A pilot sets the tilt of a camera lens by hand and locks it with two screws, one on each side; 600 are needed a year. Each passes through a 2 mm thick brace with a slot 3.2 mm wide and enters a brass M3 insert. The insert is 4 mm long and flush with the face on which the brace slides; its hole ends 0.5 mm behind it. To hold the lens in a 10 g jolt, each screw must press the brace with at least 8 N, tightened by fingertips. It flies on an aircraft where every gram counts.

Fingers need a good grip, and the brace needs a broad seat across its slot. The head is 8 across and 6 high with a diamond knurl, 0.25 deep. Inside its 0.3 chamfer it bears on a 7.4 circle, which leaves 2.1 on each side of the 3.2 slot.

The shank is 6 long: 2 through the brace and 4 in the insert, so it uses nearly the whole thread and stops short of the hole's end. A neck of 2.3, 1.1 long, lets the thread run out within the brace's thickness, and the head can seat fully.

It is turned in one piece from 7075 aluminium and anodised. A screw weighs about 0.9 g, against 2.6 g in steel. The 8 N of clamp is a light load for an M3 thread.

The part in CadQuery (millimetres):

```python
"""Thumbscrew. Diamond-knurled head above z = 0, M3 thread below it."""

import cadquery as cq

SIDES = (1, -1)
M3 = 3
THUMB_D, THUMB_H, THUMB_L, THUMB_RELIEF, THUMB_EDGE = 8, 6, 6, (2.3, 1.1), 0.3
KNURL_TEETH, KNURL_DEPTH, KNURL_TWIST = 20, 0.25, 50


def turned(profile):
    """A round piece from its half section (r, z), revolved about z."""
    return cq.Workplane("XZ").polyline(profile).close().revolve(360, (0, 0), (0, 1))


head, shank, neck = THUMB_D / 2, M3 / 2, THUMB_RELIEF[0] / 2
screw = turned([
    (0, THUMB_H), (head - THUMB_EDGE, THUMB_H), (head, THUMB_H - THUMB_EDGE), (head, THUMB_EDGE), (head - THUMB_EDGE, 0), (neck, 0),
    (neck, -THUMB_RELIEF[1]), (shank, -THUMB_RELIEF[1]), (shank, THUMB_EDGE - THUMB_L), (shank - THUMB_EDGE, -THUMB_L), (0, -THUMB_L)])
for hand in SIDES:
    groove = (
        cq.Workplane("XY")
        .polyline([(head - KNURL_DEPTH, 0), (head + 0.1, -0.3), (head + 0.1, 0.3)])
        .close()
        .twistExtrude(THUMB_H, hand * KNURL_TWIST)
        .val()
    )
    knurl = cq.Workplane("XY").polarArray(0, 0, 360, KNURL_TEETH).eachpoint(lambda loc: groove.moved(loc))
    screw = screw.cut(knurl)

result = screw
```
